Two gear shafts of a small steering servo end in the aluminium cover, each in a plain bearing that goes into a 5 mm reamed blind seat 2.9 mm deep. One shaft is a fixed hardened pin of 3.006 mm that has to slip in at assembly and pushes sideways with up to 420 N; the other is a ground journal of 2.99 mm that turns at up to 640 rpm and pushes with up to 180 N at stall. The bearing must also stand 0.3 mm out of its seat as a thrust face for the gear, it gets grease once for life, and 40,000 are used a year.

One part can serve both shafts if its bore suits the tighter case. I turn and ream it from C360 brass bar, which runs well against hardened steel with grease.

The outside is 5.03 mm, a 0.03 mm press in the seat. Pressing closes the bore by about 0.015 mm, so I ream it to 3.03 mm and expect 3.015 mm when fitted. That leaves 0.009 mm on the pin, enough to slip on, and 0.025 mm on the turning journal.

Length is 3.2 mm: 2.9 mm in the seat and 0.3 mm proud. Between the lead-ins, 2.6 mm of bore carries the load, so 420 N gives 420 / (3 x 2.6) = 54 MPa, on a pin that doesn't turn. Both ends have the same chamfers, so it can't be pressed in the wrong way round.

CAD program (build123d, mm):

```python
"""Bush."""

from build123d import *

LEAD_IN = 0.3  # chamfer at each end of the bore
TOOTH_CHAMFER = 0.15
CENTRE_PIN_D = 3
SLIP = 0.015
BUSH_SEAT = 5
BUSH_L = 3.2
PRESS = 0.03
CLOSURE = 0.015  # the bore is made so much larger, as pressing the bush in closes it


def bore(d, z0, z1, c=LEAD_IN):
    """A bore with a lead-in at each end, from above downward."""
    return [(d + 2 * c, z1), (d, z1 - c), (d, z0 + c), (d + 2 * c, z0)]


def bush_profile(seat, shaft, length):
    d, c = seat + PRESS, TOOTH_CHAMFER
    return [(d - 2 * c, 0), (d, c), (d, length - c), (d - 2 * c, length), *bore(shaft + SLIP + CLOSURE, 0, length)]


profile = bush_profile(BUSH_SEAT, CENTRE_PIN_D, BUSH_L)

with BuildPart() as blank:
    with BuildSketch(Plane.XZ):
        with BuildLine():
            Polyline(*[(d / 2, z) for d, z in profile], close=True)
        make_face()
    revolve(axis=Axis.Z)

result = blank.part
```
